On the outside of a welding robot's lower arm, a 30 mm cable harness needs a backing between two clamps so that it can't sag against the casting. The arm offers two flat, parallel seats, each with a pair of M6 threads 76 mm apart across the arm. With the lower pair's midpoint as datum, the upper pair lies 318 mm further along the arm and 21 mm deeper. The clamps share these screws and stand on top of the part, each with feet 90 mm across and 16 mm wide. Allow for a 20 N push from the harness halfway between the seats, and for hands reaching in during service. We build 1,500 robots a year.

Both seats are parallel but stepped by 21 mm, so a flat strip won't do and a strip with two equal, opposite bends will. I cut it by laser from 3 mm DC01 and bend it about 4.4° each way.

The middle is 54 mm wide, which backs the 30 mm harness with room at both sides. Simply supported over 318 mm, it gives 20 × 318³/(48 × 210,000 × 121.5) = 0.5 mm under the harness's push. The ends widen to 96 mm to carry the clamps' feet.

Two bends lie between the pairs of holes, and their errors add up. The holes are therefore 7 mm, not the usual 6.6. At 350 mm the piece is too long for our tumbler, so its edges are broken on the mill before powder coating; fitters will handle them.

CAD program (CadQuery, mm):

```python
"""Cable guide."""

import math
import cadquery as cq


def polar(radius, angle, centre=(0, 0)):
    return (centre[0] + radius * math.cos(math.radians(angle)), centre[1] + radius * math.sin(math.radians(angle)))


CLAMP_SPAN = 76
GUIDE_SEATS = [(-196, 182), (-175, 500)]
THICK = 3
GUIDE_WIDTH, GUIDE_NECK, GUIDE_HOLE = 54, 22, 7  # ISO 273 coarse for M6, since two bends lie between the holes
GUIDE_RUN, GUIDE_DROP = GUIDE_SEATS[1][1] - GUIDE_SEATS[0][1] - 2 * GUIDE_NECK, GUIDE_SEATS[1][0] - GUIDE_SEATS[0][0] - 3 * THICK
GUIDE_SLANT = math.sqrt(GUIDE_RUN**2 + GUIDE_DROP**2 - (3 * THICK) ** 2)
GUIDE_ANGLE = math.degrees(math.atan2(GUIDE_DROP, GUIDE_RUN) + math.atan2(3 * THICK, GUIDE_SLANT))

# The far seat, relative to the near one
SEAT_Y = GUIDE_SEATS[1][1] - GUIDE_SEATS[0][1]
SEAT_Z = GUIDE_SEATS[0][0] - GUIDE_SEATS[1][0]

# Bend centres in the side view (y, z); the inside radius equals the thickness
INNER, OUTER = THICK, 2 * THICK
BEND_1 = (GUIDE_NECK, -INNER)
BEND_2 = (SEAT_Y - GUIDE_NECK, SEAT_Z + OUTER)

# The folded strip, from seat to seat
strip = (
    cq.Workplane("YZ")
    .moveTo(0, 0)
    .lineTo(GUIDE_NECK, 0)
    .threePointArc(polar(INNER, 90 - GUIDE_ANGLE / 2, BEND_1), polar(INNER, 90 - GUIDE_ANGLE, BEND_1))
    .lineTo(*polar(OUTER, -90 - GUIDE_ANGLE, BEND_2))
    .threePointArc(polar(OUTER, -90 - GUIDE_ANGLE / 2, BEND_2), (BEND_2[0], SEAT_Z))
    .lineTo(SEAT_Y, SEAT_Z)
    .lineTo(SEAT_Y, SEAT_Z + THICK)
    .lineTo(BEND_2[0], SEAT_Z + THICK)
    .threePointArc(polar(INNER, -90 - GUIDE_ANGLE / 2, BEND_2), polar(INNER, -90 - GUIDE_ANGLE, BEND_2))
    .lineTo(*polar(OUTER, 90 - GUIDE_ANGLE, BEND_1))
    .threePointArc(polar(OUTER, 90 - GUIDE_ANGLE / 2, BEND_1), (GUIDE_NECK, THICK))
    .lineTo(0, THICK)
    .close()
    .extrude(GUIDE_WIDTH / 2, both=True)
)

# The wide ends
end = cq.Workplane("XY").box(96, 32, THICK, centered=(True, True, False)).edges("|Z").fillet(5)
guide = strip.union(end).union(end.translate((0, SEAT_Y, SEAT_Z)))

# Inside corners between the ends and the strip
guide = guide.edges("|Z").filter(lambda e: abs(e.Center().x) < GUIDE_WIDTH / 2 + 1).fillet(2)

holes = (
    cq.Workplane("XY", origin=(0, SEAT_Y / 2, SEAT_Z - 1))
    .rarray(CLAMP_SPAN, SEAT_Y, 2, 2)
    .circle(GUIDE_HOLE / 2)
    .extrude(THICK - SEAT_Z + 2)
)

result = guide.cut(holes)
```
